This part drives a short flat conveyor belt, under a camera, that runs forward and back.

Measured from the middle of the belt, along the axis:
- Belt 250 mm wide and 2 mm thick. It slides on a bed 25 mm above the axis and must stay centred without side guides.
- Side rails have their inner faces at 130 mm and their outer faces at 140 mm, each side.
- On one outer face sits a flange bearing of 12 mm bore, 22 mm high.
- On the other sits a gearmotor with a 12 mm hollow shaft, taking a 4 by 4 by 20 mm key centred 26 mm outside the rail. The motor carries this end.
- Torque 5 N m, 10 N m at peak, in both directions.
- Parts may arrive damp.
- 120 a year.

The bed's height sets the drum at 50 mm diameter. It is turned in one piece from C45 bar, journals included, so drum and bearing seats run true and there is no weld to machine afterwards. It weighs about 4 kg, which at this speed doesn't matter.

The face is 258 mm long: 4 mm beyond the belt on each side and 1 mm clear of the rails. Its middle half is cylindrical. From there it tapers by 0.3 mm in radius to each end, and this crown brings the belt back to the middle in either direction.

The 12 mm journals reach 162 mm on the bearing's side and 181 mm on the motor's. The keyway is 2.5 mm deep. At 10 N m the key's flank carries 1,670 N on about 16 by 1.5 mm, or 69 MPa. The steel is left bright, so damp parts may leave some rust on it.

The part in build123d (millimetres):

```python
"""Picking head drum."""

import math
from build123d import *

LEAD = 0.6  # lead-in of bores and spigots
ADD, CUT = Mode.ADD, Mode.SUBTRACT
CENTRE = [(0, 0)]
WAY = {"x": Vector(1, 0, 0), "y": Vector(0, 1, 0), "z": Vector(0, 0, 1)}


def across(axis, level):
    return {"x": Plane.YZ.offset(level), "y": Plane.XZ.offset(-level), "z": Plane.XY.offset(level)}[axis]


def grow(sketch, axis, start, end, mode=ADD, taper=0):
    way = WAY[axis] * math.copysign(1, end - start)
    faces = [face if face.normal_at().dot(way) > 0 else -face for face in sketch.faces()]
    extrude(faces, abs(end - start), dir=way, taper=taper, mode=mode)


def turned(axis, profile, at=CENTRE, mode=ADD):
    """Revolves a profile of (radius, level) points about each point of at."""
    plane, solids = across(axis, 0), []
    for point in at:
        foot = plane.from_local_coords(point)
        corners = [foot + plane.x_dir * r + WAY[axis] * level for r, level in profile]
        solids.append(Solid.revolve(Face(Wire.make_polygon(corners)), 360, Axis(foot, WAY[axis])))
    add(solids, mode=mode)


def slots(axis, length, width, start, end, at, angle=0):
    with BuildSketch(across(axis, start)) as outline:
        with Locations(*at):
            SlotOverall(length, width, rotation=angle)
    grow(outline.sketch, axis, start, end, CUT)


SMALL_DRIVE = (12, 6, 48, 8, 38, 22, 36, 120, (4, 4, 20, 2.5))  # flange of KFL001
CROWN = 0.3  # keeps a belt in the middle of its drum


def key_middle(drive, outside):
    return outside + drive[3] + 0.5 * drive[6]


def drum_profile(drive, d, face, outside, driven):
    """outside: from the middle to the face that a bearing sits on."""
    r, low = drive[0] / 2, -outside - drive[5]
    high = key_middle(drive, outside) + drive[8][2] / 2 + 5 if driven else -low
    return [(0, low), (r - LEAD, low), (r, low + LEAD), (r, -face / 2), (d / 2 - 1, -face / 2), (d / 2 - CROWN, 1 - face / 2), (d / 2, -face / 4),
            (d / 2, face / 4), (d / 2 - CROWN, face / 2 - 1), (d / 2 - 1, face / 2), (r, face / 2), (r, high - LEAD), (r - LEAD, high), (0, high)]


def make_drum(drive, d, face, outside, driven):
    key_w, _, key_l, sunk = drive[8]
    with BuildPart() as drum:
        turned("z", drum_profile(drive, d, face, outside, driven))
        if driven:
            slots("x", key_l, key_w, drive[0] / 2 - sunk, drive[0], [(0, key_middle(drive, outside))], 90)
    return drum.part


BELT_DRUM = 50
RAIL_T = 10
PICKING = (780, 250, 60, (130, 570), 1, 77)
TAIL_PLATE_T = 8


def rail_face(conveyor):
    return conveyor[1] / 2 + 5 + RAIL_T


conveyor = PICKING
driven = True

result = make_drum(SMALL_DRIVE, BELT_DRUM, conveyor[1] + 8, rail_face(conveyor) + (0 if driven else TAIL_PLATE_T), driven)
```
